A two-core cable leaves a motor's brake through the side of its housing and must turn to run forward along the body. Design the hood that covers this place and anchors the cable.

Zero height is the top of a 0.8 mm gasket on the housing. The origin is the centre of an 8 mm window, with x pointing to the motor's rear. M3 threads stand at y = ±10. The flat side of the housing ends at y = ±19.5, where a bolt key must pass.

The cable is 3.5 mm thick and leaves toward -x. A rubber bush about 3 mm long grips it, and a crimped ring, 5 mm across and 2 long, sits behind the bush. A 50 N tug on the cable ends up in the hood. Screw load must reach the housing through metal sleeves, 4.5 mm across, not through the gasket.

Height: 8 mm at most. It gets hosed, next to a 100 °C housing; 20,000 a year.

Glass-filled PA6, moulded with the parting at the gasket face, gives hood, bay and ears in one shot without slides, since the cable's mouth is open downward.

The hood runs from x = -10 to 5.6, is 10.8 mm wide and 6.3 mm high. Inside, from the front, come a mouth 3.9 mm wide, a bay 3 x 8 mm for the bush, and a channel 5.6 mm wide for the crimped ring and the cores. A tug draws the ring against the bush, and the bush against the 1.2 mm front wall. The 5 mm ring cannot follow through the mouth. The bay is wider than the channel, so the bush cannot slip back either.

The ears are 2.2 mm thick and reach y = ±14, clear of the key. Their holes are 4.42 mm, so the brass sleeves press in by 0.08 mm and carry the screws' load to the housing.

The part in FreeCAD (millimetres):

```python
"""Brake outlet."""

import math
import FreeCAD as App
import Part
from FreeCAD import Vector

OUTLET_DRAFT = 1.5
LIMITER_D = 4.5
LIMITER_FIT = 0.08
BRAKE_SCREW_Y = 10
HOOD_FROM, HOOD_TO, HOOD_W, HOOD_H, HOOD_WALL, HOOD_BEVEL = -10, 5.6, 10.8, 6.3, 1.2, 0.7       # the brake outlet, about its window
EAR_W, EAR_H = 8, 2.2
BRAKE_BAY, BRAKE_CHANNEL_W, BRAKE_MOUTH_W, BRAKE_LEAD_H = (3, 8), 5.6, 3.9, 2.5
BRAKE_EARS = [(0, k * BRAKE_SCREW_Y) for k in (1, -1)]


def inset(height, angle):
    """How far a drafted wall leans in over a height."""
    return height * math.tan(math.radians(angle))


def polygon_face(points):
    return Part.Face(Part.makePolygon(points + points[:1]))


def arch(width, high):
    """The round-topped mouth for the lead, across X."""
    foot = (width + 0.3) / 2
    top = foot - inset(high, OUTLET_DRAFT)
    r = width / 2
    left = [Vector(0, -r, high), Vector(0, -top, high), Vector(0, -foot, 0)]
    right = [Vector(0, foot, 0), Vector(0, top, high), Vector(0, r, high)]
    points = left + right
    edges = [Part.LineSegment(a, b).toShape() for a, b in zip(points, points[1:])]
    edges.append(Part.Arc(right[-1], Vector(0, 0, high + r), left[0]).toShape())
    return Part.Face(Part.Wire(edges))


BRAKE_BAY_X = HOOD_FROM + HOOD_WALL


def brake_outlet_outline(z):
    d = inset(z, OUTLET_DRAFT)
    x0, x1 = HOOD_FROM + d, HOOD_TO - d
    y0, y1 = -HOOD_W / 2 + d, HOOD_W / 2 - d
    r = 1 - d
    m = r * (1 - math.sqrt(0.5))
    return Part.Wire([
        Part.LineSegment(Vector(x0 + r, y0, z), Vector(x1 - r, y0, z)).toShape(),
        Part.Arc(Vector(x1 - r, y0, z), Vector(x1 - m, y0 + m, z), Vector(x1, y0 + r, z)).toShape(),
        Part.LineSegment(Vector(x1, y0 + r, z), Vector(x1, y1 - r, z)).toShape(),
        Part.Arc(Vector(x1, y1 - r, z), Vector(x1 - m, y1 - m, z), Vector(x1 - r, y1, z)).toShape(),
        Part.LineSegment(Vector(x1 - r, y1, z), Vector(x0 + r, y1, z)).toShape(),
        Part.Arc(Vector(x0 + r, y1, z), Vector(x0 + m, y1 - m, z), Vector(x0, y1 - r, z)).toShape(),
        Part.LineSegment(Vector(x0, y1 - r, z), Vector(x0, y0 + r, z)).toShape(),
        Part.Arc(Vector(x0, y0 + r, z), Vector(x0 + m, y0 + m, z), Vector(x0 + r, y0, z)).toShape(),
    ])


def brake_ears(z):
    r = EAR_W / 2 - inset(z, OUTLET_DRAFT)
    y = BRAKE_SCREW_Y
    return Part.Wire([
        Part.LineSegment(Vector(r, -y, z), Vector(r, y, z)).toShape(),
        Part.Arc(Vector(r, y, z), Vector(0, y + r, z), Vector(-r, y, z)).toShape(),
        Part.LineSegment(Vector(-r, y, z), Vector(-r, -y, z)).toShape(),
        Part.Arc(Vector(-r, -y, z), Vector(0, -y - r, z), Vector(r, -y, z)).toShape(),
    ])


def brake_outlet_room():
    """The mouth, the bay of the bush, and the channel for the ferrule and the two cores."""
    sections = []
    for z in (0, HOOD_H - HOOD_WALL):
        d = inset(z, 1)
        x0, x1, y = BRAKE_BAY_X + d, HOOD_TO - HOOD_WALL - d, BRAKE_BAY[1] / 2 - d
        sections.append(Part.makePolygon([Vector(x0, -y, z), Vector(x1, -y, z), Vector(x1, y, z),
                                          Vector(x0, y, z), Vector(x0, -y, z)]))
    room = Part.makeLoft(sections, True, True)

    # the shoulders beside the channel, whose drafted walls meet in a cone at the corner
    x, y = BRAKE_BAY_X + BRAKE_BAY[0], BRAKE_CHANNEL_W / 2
    far = BRAKE_BAY[1] / 2 + 1
    d = inset(HOOD_H, 1)
    bay_side = polygon_face([Vector(x, y, 0), Vector(x, y, HOOD_H), Vector(x - d, y, HOOD_H)])
    bay_side = bay_side.extrude(Vector(0, far - y, 0))
    channel_side = polygon_face([Vector(x, y, 0), Vector(x, far, 0), Vector(x, far, HOOD_H), Vector(x, y - d, HOOD_H)])
    channel_side = channel_side.extrude(Vector(HOOD_TO - x, 0, 0))
    corner = Part.makeCone(0, d, HOOD_H, Vector(x, y, 0), Vector(0, 0, 1), 90)
    corner.rotate(Vector(x, y, 0), Vector(0, 0, 1), 180)
    shoulder = channel_side.multiFuse([bay_side, corner]).removeSplitter()
    room = room.cut(shoulder).cut(shoulder.mirror(Vector(0, 0, 0), Vector(0, 1, 0)))

    mouth = arch(BRAKE_MOUTH_W, BRAKE_LEAD_H).translated(Vector(HOOD_FROM, 0, 0))
    return room.fuse(mouth.extrude(Vector(HOOD_WALL + 1, 0, 0))).removeSplitter()


p = Part.makeLoft([brake_outlet_outline(0), brake_outlet_outline(HOOD_H)], True, True)
p = p.makeChamfer(HOOD_BEVEL, [e for e in p.Edges if e.CenterOfMass.z > HOOD_H - 0.01])
p = p.fuse(Part.makeLoft([brake_ears(0), brake_ears(EAR_H)], True, True)).removeSplitter()
p = p.cut(brake_outlet_room())
for x, y in BRAKE_EARS:
    p = p.cut(Part.makeCylinder((LIMITER_D - LIMITER_FIT) / 2, EAR_H + 2, Vector(x, y, -1)))

result = p.removeSplitter()
Part.show(result)
```
